Please design the piece that joins a 120 mm² stranded copper cable to a bolted terminal.

Datum: the terminal's face, at the centre of its M12 stud. The cable arrives from +x, parallel to the face.

- Stud: 13 mm clearance hole; flat seat for a 24 mm washer around it.
- The terminal bar may continue under the cable, so nothing may go more than 0.1 mm below the datum face.
- Conductor: 12.5 to 14.5 mm across. A 15.5 mm gauge must enter, and the conductor must stop by itself.
- It is held by two hexagon crimps, each 5 mm wide; we make the dies to suit.
- Room: 80 mm along x, 34 mm across.

It carries 300 A and should run no hotter than the cable. The bolt is tightened to 40 Nm, sometimes 75. A test pulls the cable with 7.2 kN; bending is allowed, breaking isn't. Expect condensation. We need 200,000 a year, at most 85 g each.

The crimp needs soft metal and the bolted end firm metal, in one conductor. Soft copper ETP tube, pressed flat cold at one end and not annealed again, gives both.

A 20 × 2.2 mm tube has a 15.6 mm bore, which at nominal size passes the gauge after tinning, and 123 mm² of copper against the cable's 120.

The end is pressed to one side, so palm and barrel share one underside. The palm is 30 mm wide and 4.2 mm thick. Two full walls, 4.4 mm, would take 129 mm² of copper at that width and the tube has only 123, so the press thins each wall by 0.1 mm. Beside the 13 mm hole 69 mm² then remain, so 7.2 kN gives 104 MPa once the palm has bent into line.

The neck is 24 mm long, as our tube flattener runs out over 1.2 tube diameters. Its root radius starts 12.55 mm from the stud centre, clear of a centred washer. The bore narrows inside it and stops the conductor.

The barrel keeps 18.5 mm fully round for the two crimps, and a 0.7 mm chamfer gathers the strands. The lug is 71 mm long and weighs 72 g. Tin protects it from condensation.

CAD program (build123d, mm):

```python
"""Lug."""

from math import atan, degrees, pi, radians, tan
from build123d import *

TUBE_D = 20
WALL = 2.2  # stock wall that clears the 15.5 barrel size for a 120 mm2 conductor to IEC 60228
BARREL_L = 20  # for two narrow hexagon crimps or one wide one
ENTRY = 0.7  # chamfer that leads the strands in
PALM_W = 30
PALM_T = 4.2  # what the tube's 123 mm2 of copper gives at this width: each wall thins by 0.1
EDGE_R = 1.5
SEAM = 0.05  # the two walls lie on each other, unbonded
TIP_X = -14
TIP_R = 24
STUD_HOLE = 13  # for M12, ISO 273 fine
NECK_L = 1.2 * TUBE_D
CREASE_X = 13
ROOT_R = 1.5
SHOULDER_R = 5
CROWN = 10  # half angle of the barrel that runs into each flat face of the palm
NECK_STEPS = 40
BORE = TUBE_D - 2 * WALL
AXIS_Z = TUBE_D / 2
SHOULDER_X = CREASE_X + NECK_L
MOUTH_X = SHOULDER_X + BARREL_L
SLOPE = degrees(atan((TUBE_D - PALM_T) / NECK_L))
SETBACK = tan(radians(SLOPE / 2))  # of a bend's end from its corner, for each mm of radius
NECK_X = CREASE_X - ROOT_R * SETBACK
BARREL_X = SHOULDER_X + SHOULDER_R * SETBACK
SEAM_X = CREASE_X + WALL * SETBACK
BORE_X = SEAM_X + NECK_L
OUTSIDE = (PALM_W, PALM_T, EDGE_R, TUBE_D)
INSIDE = (pi * BORE / 2, SEAM, SEAM / 3, BORE)


def neck_section(x, opened, width, height, corner, d):
    """Four fold radii, joined by arcs that flatten toward the palm; opened is 0 at the palm and 1 at the barrel."""
    crown = CROWN * opened**2
    y = (width / 2 - corner) * (1 - opened)
    z = (height / 2 - corner) * (1 - opened)
    r = corner + (d / 2 - corner) * opened - y * tan(radians(crown / 2))
    centres = [(y, z), (-y, z), (-y, -z), (y, -z)]
    folds = [CenterArc(centre, r, 90 * i + crown, 90 - 2 * crown) for i, centre in enumerate(centres)]
    edges = []
    for a, b in zip(folds, folds[1:] + folds[:1]):
        edges += [a, TangentArc(a @ 1, b @ 0, tangent=a % 1) if opened else Line(a @ 1, b @ 0)]
    return Pos(x, 0, (PALM_T + opened * (TUBE_D - PALM_T)) / 2) * (Plane.YZ * Face(Wire(edges)))


def neck_sections():
    """Outer sections at even steps along the neck's top line: root radius, slope, shoulder radius."""
    with BuildLine(Plane.XZ) as ridge:
        root = CenterArc((NECK_X, PALM_T + ROOT_R), ROOT_R, -90, SLOPE)
        shoulder = CenterArc((BARREL_X, TUBE_D - SHOULDER_R), SHOULDER_R, 90 + SLOPE, -SLOPE)
        Line(root @ 1, shoulder @ 0)
    stations = [ridge.wire() @ (i / NECK_STEPS) for i in range(NECK_STEPS + 1)]
    return [neck_section(p.X, round((p.Z - PALM_T) / (TUBE_D - PALM_T), 6), *OUTSIDE) for p in stations]


neck = neck_sections()
seam, bore = neck_section(SEAM_X, 0, *INSIDE), neck_section(BORE_X, 1, *INSIDE)
with BuildPart() as lug:
    extrude(neck[0], amount=TIP_X - NECK_X)  # palm
    with Locations((TIP_X + TIP_R, 0, 0)):  # tip
        Cylinder(TIP_R, TUBE_D, mode=Mode.INTERSECT)
    Hole(STUD_HOLE / 2)
    loft(neck)
    with BuildSketch(Plane.YZ.offset(BARREL_X)), Locations((0, AXIS_Z)):  # barrel
        Circle(TUBE_D / 2)
    extrude(amount=MOUTH_X - BARREL_X)
    with Locations(Plane((MOUTH_X, 0, AXIS_Z), z_dir=(1, 0, 0))):  # bore
        CounterSinkHole(BORE / 2, BORE / 2 + ENTRY, depth=MOUTH_X - BORE_X, counter_sink_angle=90)
    loft([seam, bore], mode=Mode.SUBTRACT)  # the hollow wedge that stops the conductor
    extrude(seam, amount=TIP_X - SEAM_X - WALL, mode=Mode.SUBTRACT)  # the seam between the layers

result = lug.part
```
